Inside a drone's hull, the battery sits in a pocket of the floor. Close that pocket from above, so that water in the hull stays out. The finished bay is tested under 1 m of water.

From the craft's centre on the ground, y to the tail, z up, in mm:
- the hull floor's upper face is at z = 68.5, and flat outside 82 x 232 round the pocket; fittings begin at x = ±47 and y = -127, and a socket 11 mm across stands at (42, -126);
- the strapped battery reaches z = 72.8;
- a power socket hangs at x = -19.5 to -6.5, y = 64 to 105, up to z = 91;
- an 18 mm cable duct rises at (-8.5, 76) through roof and deck; its flange, 1.5 mm thick, at x = -22.5 to 5.5, y = 62 to 104, is bonded under the roof and carries the socket on two pillars;
- frame parts cross above at z = 77.2; behind y = 46 the room is free up to the deck's underside at z = 98.5.

The bay needs a pressure vent, 9 mm across, stuck on. No sunlight. 300 a year.

The room above has two heights, so the roof has two as well. Over the battery its top lies at z = 76.2, 1 mm under the frame, with 2.2 mm between its underside and the strap. The frame needs that gap because the draped sheet varies: where it keeps its full 1.5 mm the top comes to z = 76.5, still 0.7 mm clear. A top at z = 77 would leave only 0.2 mm, and at full thickness it would come to z = 77.3 and meet the frame. At the rear a tower 62 mm wide inside, from y = 52 to 107, rises to z = 95 over the socket.

Such a shallow tray with one raised end suits vacuum forming. I use 1.5 mm ABS, which averages 1.2 mm once draped; sunlight does not reach it, so it need not be ASA. Walls have 3° of draft and the corners are rounded, so that the sheet does not thin sharply.

A flange, 92 x 242 mm, lies on the hull floor. It gives about 5 mm of bonded width all round and stops 1 mm short of the nearest fittings.

The duct's hole is 18.4 mm, which leaves a gap that sealant closes from above. The vent has a 3 mm hole at (18, 66), also in the tower, the bay's highest place. How far the flat top bows under 1 m of water is to be tested.

CAD program (FreeCAD, mm):

```python
"""Bay roof."""

import FreeCAD as App
import Part
from FreeCAD import Vector
import math

WALL = 1.5
DRAFT = 3
ROOT_R = 1
FLOOR_Z = 67
BELLY_W = 78
BELLY_L = 228
BELLY_R = 12
GLUE_LINE = 0.1
BREATHER_D = 3
LINER, ROOF_INSET, ROOF_FLANGE = 1.2, 2, 7
ROOF_Z, ROOF_TOP = FLOOR_Z + WALL + GLUE_LINE, 76.2  # the top clears the frame even where the sheet keeps its full 1.5
TOWER_W, TOWER_Y, TOWER_R, TOWER_TOP = 62, (52, 107), 8, 95  # the roof's raised end, over the plugs
RISER_AT = (-8.5, 76)
RISER_D = 18
RISER_GAP = 0.2
BAY_BREATHER_AT = (18, 66)


def tan(angle):
    return math.tan(math.radians(angle))


def oblong(width, ys, radius, z, inset):
    """A rounded rectangle at height z, with its outline moved inwards by inset."""
    x, y0, y1, r = width / 2 - inset, ys[0] + inset, ys[1] - inset, radius - inset
    up = Vector(0, 0, 1)
    return Part.Wire([
        Part.makeLine(Vector(x, y0 + r, z), Vector(x, y1 - r, z)),
        Part.makeCircle(r, Vector(x - r, y1 - r, z), up, 0, 90),
        Part.makeLine(Vector(x - r, y1, z), Vector(-x + r, y1, z)),
        Part.makeCircle(r, Vector(-x + r, y1 - r, z), up, 90, 180),
        Part.makeLine(Vector(-x, y1 - r, z), Vector(-x, y0 + r, z)),
        Part.makeCircle(r, Vector(-x + r, y0 + r, z), up, 180, 270),
        Part.makeLine(Vector(-x + r, y0, z), Vector(x - r, y0, z)),
        Part.makeCircle(r, Vector(x - r, y0 + r, z), up, 270, 360),
    ])


def mound(plan, inset, z_plan, z0, z1, draft, radius):
    """A drafted block from z0 to its rounded end at z1, which has the outline plan, moved in by inset, at height z_plan."""
    outlines = [plan(z, inset + (z - z_plan) * tan(draft)) for z in (z0, z1)]
    block = Part.makeLoft(outlines, True, True)
    return block.makeFillet(radius, [e for e in block.Edges if abs(e.CenterOfMass.z - z1) < 0.001])


def roots(part, z):
    """The edges along which walls rise from the flat at height z."""
    flats = [f for f in part.Faces if isinstance(f.Surface, Part.Plane) and abs(f.CenterOfMass.z - z) < 0.001]
    return [e for f in flats for wire in f.Wires if not wire.isSame(f.OuterWire) for e in wire.Edges]


def belly_plan(z, inset):
    return oblong(BELLY_W, (-BELLY_L / 2, BELLY_L / 2), BELLY_R, z, inset)


def tower_plan(z, inset):
    return oblong(TOWER_W, TOWER_Y, TOWER_R, z, inset)


def roof_form(w, over=0):
    """What lies inside the bay's roof and under its flange, grown by w; over widens and lowers it."""
    flange = Part.Face(belly_plan(ROOF_Z + w, -ROOF_FLANGE - over)).extrude(Vector(0, 0, -(w + 1 + over)))
    roof = mound(belly_plan, ROOF_INSET - w, ROOF_Z, ROOF_Z - 0.5, ROOF_TOP - LINER + w, DRAFT, ROOT_R * 2 + w)
    tower = mound(tower_plan, -w, ROOF_TOP, ROOF_Z, TOWER_TOP - LINER + w, DRAFT, ROOT_R * 2 + w)
    part = flange.fuse(roof).removeSplitter().fuse(tower).removeSplitter()
    return part.makeFillet(ROOT_R * 2 - w, roots(part, ROOF_Z + w) + roots(part, ROOF_TOP - LINER + w))


part = roof_form(LINER).cut(roof_form(0, 1))
part = part.cut(Part.makeCylinder(RISER_D / 2 + RISER_GAP, 2 * LINER, Vector(*RISER_AT, TOWER_TOP - 2 * LINER)))
part = part.cut(Part.makeCylinder(BREATHER_D / 2, 2 * LINER, Vector(*BAY_BREATHER_AT, TOWER_TOP - 2 * LINER)))

result = part.removeSplitter()
Part.show(result)
```
